Inside each robot joint a plate lies on the bearing carrier. It carries the circuit boards, leads the drive transistors' heat into the carrier, and keeps the brake pin's guide from turning or lifting. 1800 a year, dry and enclosed.

Datum: joint axis and the carrier's flat top rim, 60 to 75 mm across.

- Three M3 standoffs screw into the rim on a 67 mm circle at 60°, 180° and 300°. Their studs are 6 mm long.
- Three screw heads, 5.5 mm across and 3 high, may stand on the rim on a 66 mm circle at 90°, 210° and 330°.
- Brake parts 41 mm across spin in the centre.
- Under the plate spins the brake star, 58 mm across. The top of its teeth is 3.1 mm below the rim.
- The guide is a 12 mm post, 27.5 mm out at 0°. Above the rim it has flats 10.4 mm apart, parallel to the radius.
- A 12 mm square heat bar lies on top, with M3 threads at (−7, −25.5) and (4, −25.5). Its button-head screws come from below; their heads are 1.65 mm high.

Everything here can be done by one flat outline, so the plate is laser-cut from 5052 sheet, 2.66 mm thick, and deburred. Aluminium carries the heat from the bar to the rim, and the standoff studs keep 3.3 mm of thread in the carrier.

The outside is 75 mm, like the rim. A 43 mm hole clears the 41 mm spinning parts by 1 mm. From it a slot 10.7 mm wide runs outward over the guide's flats. With 0.15 mm of play a side it stops the guide turning, and its edges lap the round shoulders below by about 0.6 mm, which keeps the guide down. The slot ends 3.7 mm inside the edge, so the plate stays a closed ring.

Three notches, 7 mm wide, clear the screw heads. Five 3.4 mm holes take the standoffs and the heat bar's screws. The bar's screw heads hang over the star and clear it by 1.4 mm; cap heads, 3 mm high, would leave only 0.1 mm.

CAD program (build123d, mm):

```python
"""Brake plate."""

import math
from dataclasses import dataclass
from build123d import *

JOINT_GAP = 0.5  # between two housings that turn on each other
RATIO = 101
EFFICIENCY = 0.75
BREAK = 0.3
GEAR_FIT = 0.04
CLEAR = {2.5: 2.9, 3: 3.4, 4: 4.5, 5: 5.5, 6: 6.6}
HEAD = {2.5: 4.5, 3: 5.5, 4: 7, 5: 8.5, 6: 10}  # ISO 4762
SUNK = 2.24  # ISO 10642: head over thread
PORT_STEP, BAND = 0.5, 1  # the port is this much slimmer than the barrel; depth of the band's seat over its screws
BAND_LIP, LIP_HEIGHT = 0.7, 0.4  # keeps the band from walking onto the turning gap
GROOVES = 6
CAP_SCREW_IN = 5.5
CAP_SPOT_DEPTH = 1.5
SLIDE_SEAT = 0.5
SLIDE_CORD = 1.5
O_CORD = 1
SPIGOT_SEAL = 2
SEAL_STEP = 0.5
BEARING_WIDTH = 7
SHAFT_BORE = 20
CARRIER_RIM = 37.5
CARRIER_SCREWS = (90, 210, 330)
POSTS = (60, 180, 300)
POST_CIRCLE = 33.5
HUB_THREAD = 32
STAR_ROOT = 19
LINING_GRIP = 0.4
PLATE, PLATE_HOLE, PLATE_NOTCH = 2.66, 43, 7
SOLENOID_AT = 27.5
GUIDE = 12
GUIDE_FLATS = 10.4
FORK_PLAY = 0.15
BRIDGE_SCREWS = ((-7, -25.5), (4, -25.5))


@dataclass(eq=False)
class Size:
    """One size of joint module. Its origin is where the axes of joint and port cross; the cap is at +z, the port at +x."""

    name: str
    r: float  # barrel
    out: float  # to the output face
    top: float  # to the cap's crown
    port: float  # to the port's face
    bulge: float  # the finned back stands out this far
    low: float  # and ends this far below the origin
    rim: tuple  # height of the slanted rim at the back and at the port
    crown: tuple  # radius of the cap's edge at the sides and at the back
    groove: tuple  # width, corner, pitch, depth
    panel: tuple  # the sunk field in the crown
    side_screws: float  # angle of the cap's side screws on the bulge
    fin_screws: float  # y of the cap's screws among the fins
    bolt: float  # thread of port and gear screws
    socket: float  # depth of the port's socket
    port_screw: int  # length
    sink: float  # its head lies this far under the band's seat
    gear: int  # strain wave size; the sizes below are its catalogue's
    gear_r: float
    gear_length: float
    ring_circle: float
    spline: tuple  # radius, height, bolt circle radius
    screws: tuple  # length through the outer ring and through the circular spline
    motor: tuple  # stator outside, rotor outside, rotor bore, stack, winding head
    shaft: tuple  # front journal, front bore, thread of the cam screws
    frame_flange: float
    rear: float  # the motor frame's rear face
    winding: tuple  # the motor's lasting N m, and its N m an ampere: at full speed its own voltage is under 80% of the supply
    rating: tuple  # the controller's limits: N m, degrees a second
    leads: tuple  # the motor's: AWG, wires a phase, width of their notches
    brake: float  # newtons on the brake's linings

    def __post_init__(self):
        self.rated = round(self.winding[0] * RATIO * EFFICIENCY)  # within the gear's limit for average torque: 64 N m for Small
        self.amps = round(self.winding[0] / self.winding[1], 1)
        self.slip = round(LINING_GRIP * self.brake * (HUB_THREAD / 2 + BREAK + STAR_ROOT) / 1000, 1)  # N m at the motor; for Small that is 91 at the joint, and its gear bears 191 for a moment
        self.back = -self.r - self.bulge
        self.groove_floor = self.back + self.groove[3]
        self.slope = math.degrees(math.atan2(self.rim[1] - self.rim[0], self.r - self.back))
        self.port_r = self.r - PORT_STEP
        self.band_r = self.port_r - BAND
        self.head_r = self.band_r - self.sink
        self.band = self.port - self.r - 0.1
        self.screw_depth = round(SUNK * self.bolt / 2 + BAND_LIP + LIP_HEIGHT / 2, 1)
        self.spigot = self.gear_r - 2
        self.seal_r = self.spigot - SEAL_STEP
        self.gear_bore = self.gear_r + GEAR_FIT
        self.recess = self.spline[2] + HEAD[self.bolt] / 2 + 1
        self.web = JOINT_GAP + self.socket - self.bolt
        self.face_circle = round((self.spigot + self.recess) / 2 + 0.3)
        self.cup_r = self.gear * 1.27  # the size is the pitch diameter in tenths of an inch
        self.race = self.spline[0] + 1.5
        self.gear_back = self.gear_length - self.out
        self.seat = self.gear_back + self.frame_flange
        self.ledge = self.spline[1] + 1 + self.screws[0] - self.out  # tapped through, as far as the gear's screws reach
        self.frame_r = self.motor[0] / 2 + 6
        self.frame_circle = self.frame_r - 3
        self.ledge_r = self.frame_r + 2
        self.front_bearing = (self.shaft[0], self.shaft[0] + 12, BEARING_WIDTH)
        self.bearing_z = self.gear_back - 5
        self.stack_z = self.gear_back + 4.5 + self.motor[4]
        self.cam_z = 8 - self.out
        self.cam_circle = round((self.shaft[0] + self.shaft[1]) / 4, 1)
        self.o_rings = (round(2 * self.cup_r + 3.5), round(2 * self.race + 3), round(2 * (self.seal_r - O_CORD)))  # bores: the gear's two faces, the spigot
        self.slide_o_ring = round(2 * (self.gear_r + SLIDE_SEAT - SLIDE_CORD))
        self.bearing_spring = (self.shaft[0] + 7.5, self.shaft[0] + 11.5)
        self.seal_z = SPIGOT_SEAL - self.socket  # from the port's face

    def rim_z(self, x):
        return self.rim[0] + (x - self.back) * math.tan(math.radians(self.slope))

    def rim_place(self):
        return Pos(0, 0, self.rim_z(0)) * Rot(0, -self.slope, 0)

    def grooves(self):
        return [(k - (GROOVES - 1) / 2) * self.groove[2] for k in range(GROOVES)]

    def cap_screws(self):
        """Each cap screw's spot face in the housing."""
        half = [polar(self.r - CAP_SCREW_IN, 30)]
        if self.side_screws:
            x, y = polar(self.r - CAP_SCREW_IN, self.side_screws)
            half.append((x - self.bulge, y))
        if self.fin_screws:
            half.append((self.groove_floor + CAP_SCREW_IN, self.fin_screws))
        return [(x, side * y, round(self.rim_z(x) - CAP_SPOT_DEPTH, 1)) for x, y in half for side in (1, -1)]


SMALL = Size("Small", r=51, out=64, top=60, port=60, bulge=16, low=48, rim=(17, 52), crown=(6, 18), groove=(4, 1.9, 7, 5), panel=(52, 48), side_screws=0, fin_screws=14,
             bolt=3, socket=10, port_screw=8, sink=4, gear=20, gear_r=45, gear_length=29, ring_circle=42, spline=(35, 8, 31), screws=(35, 20),
             motor=(60, 38, 30, 13, 4.5), shaft=(30, SHAFT_BORE, 2.5), frame_flange=4, rear=-4, winding=(0.55, 0.14), rating=(56, 180), leads=(22, 1, 9), brake=65)


def polar(r, angle):
    return r * math.cos(math.radians(angle)), r * math.sin(math.radians(angle))


def circle_of(r, z, angles):
    """Places on a circle; angles is a list, or a number of even steps from +x."""
    return [Pos(*polar(r, a), z) for a in ([360 * k / angles for k in range(angles)] if isinstance(angles, int) else angles)]


with BuildPart() as piece:
    with BuildSketch():
        Circle(CARRIER_RIM)
        Circle(PLATE_HOLE / 2, mode=Mode.SUBTRACT)
        for angle in CARRIER_SCREWS:
            SlotCenterPoint(polar(CARRIER_RIM, angle), polar(SMALL.frame_circle, angle), PLATE_NOTCH, mode=Mode.SUBTRACT)
        RectangleRounded(SOLENOID_AT + GUIDE / 2 + BREAK, GUIDE_FLATS + 2 * FORK_PLAY, PLATE, align=(Align.MIN, Align.CENTER), mode=Mode.SUBTRACT)
    extrude(amount=PLATE)
    with Locations(circle_of(POST_CIRCLE, PLATE, POSTS) + [Pos(x, y, PLATE) for x, y in BRIDGE_SCREWS]):
        Hole(CLEAR[3] / 2)

result = piece.part
```
